A radio receiver is taped flat on a quadcopter's rear deck and needs a cover that keeps it in place and takes knocks.

Take the point midway between two 3.2 mm holes in the deck as datum; they are at x ±15.25 mm, and the deck is 2 mm thick. Screws can only come from below. The receiver is 20 mm wide, 12 long and 4.4 high, centred at y +2.75 (aft). A four-wire plug, 5.2 mm wide, enters its front face. An antenna coax leaves at the back.

A video unit stands in front, at y -7.9, and antenna brackets behind, from y +13.4. The top plate is 23 mm above the deck. The receiver weighs 1.5 g, so a drop at 100 g makes it push with 1.5 N. It must not be boxed in, as it needs some air. 3,000 a year, dry use.

The load is tiny, but the tail gets hit, so the cover is soft: TPU, injection moulded, and formed from below by a plain core.

A bridge with 1.6 mm walls spans the receiver. Inside it is 12.5 mm long at the deck and 12.2 mm under the roof for the 12 mm body, and 8.5 mm high, which leaves room over the receiver for the coax and plug. Its ends are open to the sides, where low wings 2.6 mm high stop the receiver from sliding out, with 1 mm of play on each side. Should its tape let go, it can rise 4.1 mm and climb them, but the taller bosses then stop it 2.4 mm out. Two large windows in the roof let air through. Front and rear walls each have a gap 5.3 mm high, 7 mm wide at its top and 7.9 mm at the deck, one for the plug and one for the coax.

The wings lead to two bosses over the deck's holes, 5.8 mm across at the foot and 6.5 mm high. Each has a blind 2 mm pilot hole, 5.6 mm deep, for a 2.5 mm thread-forming screw from below. No metal insert is needed.

The core meets the upper mould half in the bridge's open ends, over 5.9 mm of height, and in the two gaps, over 5.3 mm. With upright faces it would rub there, wear and leave flash. So the bridge's ends lean in, from x ±11 mm at the wings' top to ±10.5 mm under the roof, and the gaps' sides lean as well: the two halves meet at 5°. In the gaps this holds only if the core runs out past the wall and its end leans by 5° too; ending flush, it would meet the upper half at the wall's 1°. The walls and bosses have 1° of draft. Only the edges of the wings and windows, 2.6 mm high at most, and the pilot holes stay upright, which soft TPU allows.

The part in FreeCAD (millimetres):

```python
"""Receiver holder. z = 0 is the deck's top face, and the datum between the deck's two holes lies at y = 64.4."""

import math
import FreeCAD as App
import Part
from FreeCAD import Vector

STACK = 30.5
HOLDER_Y = 64.4                                  # the deck's two holes
CAGE_Y, CAGE_HALF_W, CAGE_H, CAGE_WALL, HOLDER_BOSS_H = (59.3, 75), 11, 9.8, 1.6, 6.5
WING_H = 2.6
DRAFT, SHUT_OFF = math.tan(math.radians(1)), math.tan(math.radians(5))    # lean of the walls, and of the faces where the mould's halves meet
SIDES = (1, -1)


def outline(points):
    """A face from its corners."""
    return Part.Face(Part.makePolygon(points + points[:1]))


def flipped(corners):
    return [(-c[0], *c[1:]) for c in corners]


def pair(x, *ys):
    return [(side * x, y) for y in ys for side in SIDES]


def arch(inset, height, radius):
    """The bridge, or the hollow under it, from its side view (y, z); the walls lean in by the draft."""
    front, back, lean = CAGE_Y[0] + inset, CAGE_Y[1] - inset, height * DRAFT
    corners = [(front, 0), (back, 0), (back - lean, height), (front + lean, height)]
    block = outline([Vector(-20, y, z) for y, z in corners]).extrude(Vector(40, 0, 0))
    ridges = [e for e in block.Edges if abs(e.CenterOfMass.z - height) < 1e-4 and e.Length > 39]
    return block.makeFillet(radius, ridges)


def leaning(half, level, height):
    """A section (x, z) with flanks on which the mould's halves can meet; at that level it reaches out by half on each side."""
    foot, top = half + level * SHUT_OFF, half + (level - height) * SHUT_OFF
    return outline([Vector(x, -100, z) for x, z in [(-foot, 0), (foot, 0), (top, height), (-top, height)]])


front, back = CAGE_Y
fore, aft = front + 0.3, back - 0.3              # the wings' edges stand back from the leaning walls
wing = [(CAGE_HALF_W - 1.5, fore), (15.5, fore), (15.5, 57), (17, 57), (17, 66), (13, aft), (CAGE_HALF_W - 1.5, aft), (CAGE_HALF_W - 1.5, aft - 1),
        (CAGE_HALF_W, aft - 1), (CAGE_HALF_W, fore + 1), (CAGE_HALF_W - 1.5, fore + 1)]

part = arch(0, CAGE_H, 1.5)
part = part.common(leaning(CAGE_HALF_W, WING_H, CAGE_H).extrude(Vector(0, 200, 0)))    # the open ends
part = part.cut(arch(CAGE_WALL, CAGE_H - 1.3, 1))

width, depth = 5.6, back - front - 2 * CAGE_WALL - 0.6
for x, y in pair(4.9, (front + back) / 2):
    window = Part.makeBox(width, depth, 5, Vector(x - width / 2, y - depth / 2, CAGE_H - 3))
    uprights = [e for e in window.Edges if abs(e.CenterOfMass.z - (CAGE_H - 3 + 2.5)) < 1e-4]
    part = part.cut(window.makeFillet(1, uprights))

for corners in (wing, flipped(wing)):
    part = part.fuse(outline([Vector(x, y, 0) for x, y in corners]).extrude(Vector(0, 0, WING_H)))

for x, y in pair(STACK / 2, HOLDER_Y):
    boss = Part.makeCone(5.8 / 2, 5.8 / 2 - HOLDER_BOSS_H * DRAFT, HOLDER_BOSS_H, Vector(x, y, 0))
    rim = [e for e in boss.Edges if abs(e.CenterOfMass.z - HOLDER_BOSS_H) < 0.1]
    part = part.fuse(boss.makeFillet(1.2, rim))
part = part.removeSplitter()

for x, y in pair(STACK / 2, HOLDER_Y):
    part = part.cut(Part.makeCylinder(2 / 2, HOLDER_BOSS_H - 0.9, Vector(x, y, 0)))
part = part.cut(leaning(3.5, 5.3, 5.3).extrude(Vector(0, 200, 0)))    # ways for the receiver's lead and the antenna's coax

result = part.removeSplitter()
Part.show(result)
```
